- A tilting camera cage hangs on two pivots, and at each one this part holds the cage's posts against the pivot's hub.
- Posts: two, 15 mm in diameter, 26 mm apart. Datum: the plane through their axes, and the point midway between them.
- Hub: on the other side of the plane, with through threads M3, 25 mm either side of the midpoint, square to the plane.
- On the driven side, camera leads in a bush of 8 mm outside diameter come through the midpoint. Both sides should use the same part.
- The posts must not slip under 66 N along their length, the share of one pivot in a hard landing. The cage is balanced by sliding the posts, so the grip must be easy to release.
- Crews' hands and the camera are close by.
- 100 a year.

Slip is the only real load from the cage. With friction of 0.15 on both sides of the posts, 66 / (2 × 0.15) = 220 N of clamping holds them, and two M3 screws give several times that. They are loosened with one key to balance the cage.

The cap is milled from 6061-T6 plate, 58 mm wide, 16 mm high and 10.7 mm deep. Its back lies 11 mm from the plane, which leaves 3.5 mm behind each post. The screws pull 12 mm outside the posts' axes and bend the cap there. Taken as a plain beam, 500 N a screw gives 500 × 12 / (16 × 3.5² / 6) = 184 MPa, against a yield of 276 MPa. So the screws are tightened to 0.3 N m, which gives about that pull and holds 2 × 0.15 × 1000 = 300 N. The 1 N m usual for M3 could bend the cap for good. The screws sit outside the posts because the leads take the middle. An 8 mm hole there leaves 1.5 mm of metal to each post's seat. That is thin, but the cap is 10.7 mm deep there, and the same bending gives only 500 × 12 / (8 × 10.7² / 6) = 39 MPa across the hole.

The seats are cut to the posts' own 15 mm, and the face ends 0.3 mm before the plane, so the grip closes before the metal meets. The M3 × 20 screws bear on the flat back. Only the back's two short edges are rounded, by 1 mm. The others are drawn sharp where hands reach them, so they must be broken by 0.3 mm. The undriven side gets the same 8 mm hole, unused, to keep one part number.

CAD program (build123d, mm):

```python
"""Hub cap. The posts run along z with their axes on y = 0, and the back faces +y. The midpoint between the posts is at (0, 0, 8)."""

import math
from collections import defaultdict, namedtuple
from build123d import *

UP = (0, 0, 1)
FRONT = (0, -1, 0)
ON = (Align.CENTER, Align.CENTER, Align.MIN)
SIDES = (1, -1)
PITCH = {2.5: 0.45, 3: 0.5, 4: 0.7, 5: 0.8, 6: 1, 6.35: 1.27, 8: 1, 17: 1}
CLEAR = {2.5: 2.9, 3: 3.4, 4: 4.5, 5: 5.5, 6.35: 6.8}
SPLIT = 0.3  # each half of a tube clamp stops this far short of the tube's middle
THIN_D = 15
HUB_HOLE_D = 8
POST_PITCH = 26
POST_CAP_T = 11
HUB_W = 58
HUB_CAP_H = 16
HUB_BOLT_Y = 25


def at(origin, z=UP, x=None):
    return Location(Plane(origin, x_dir=x, z_dir=z))


Bore = namedtuple("Bore", "at along d depth thread kind lead", defaults=(0, "through", 0))


def through(start, along, d, depth, lead=0):
    return Bore(start, along, d, depth, lead=lead)


def core_of(hole):
    return round(hole.d - PITCH[hole.d], 1) if hole.thread else hole.d


def drill(holes):
    alike = defaultdict(list)
    for hole in holes:
        alike[hole._replace(at=None, along=None)].append(at(hole.at, hole.along))
    for hole, places in alike.items():
        r = core_of(hole) / 2
        with Locations(places):
            Cylinder(r, hole.depth, align=ON, mode=Mode.SUBTRACT)
            if hole.thread:
                Cylinder(hole.d / 2, hole.thread, align=ON, mode=Mode.SUBTRACT)
            if hole.lead:
                Cone(r + hole.lead, r, hole.lead, align=ON, mode=Mode.SUBTRACT)
            if hole.kind == "point":
                with Locations((0, 0, hole.depth)):
                    Cone(r, 0, r / math.tan(math.radians(59)), align=ON, mode=Mode.SUBTRACT)


SEATS = [s * POST_PITCH / 2 for s in SIDES]
HUB_CAP_HOLES = [through((x, POST_CAP_T, HUB_CAP_H / 2), FRONT, d, POST_CAP_T) for x, d in ((-HUB_BOLT_Y, CLEAR[3]), (0, HUB_HOLE_D), (HUB_BOLT_Y, CLEAR[3]))]
width = HUB_W
depth = POST_CAP_T
height = HUB_CAP_H
corner = 1
seats = SEATS
seat_d = THIN_D
holes = HUB_CAP_HOLES

with BuildPart() as half:
    with BuildSketch() as sketch:
        with Locations((0, SPLIT)):
            Rectangle(width, depth - SPLIT, align=(Align.CENTER, Align.MIN))
        fillet(sketch.vertices().group_by(Axis.Y)[-1], corner)
        with Locations([(x, 0) for x in seats]):
            Circle(seat_d / 2, mode=Mode.SUBTRACT)
    extrude(amount=height)
    drill(holes)

result = half.part
```
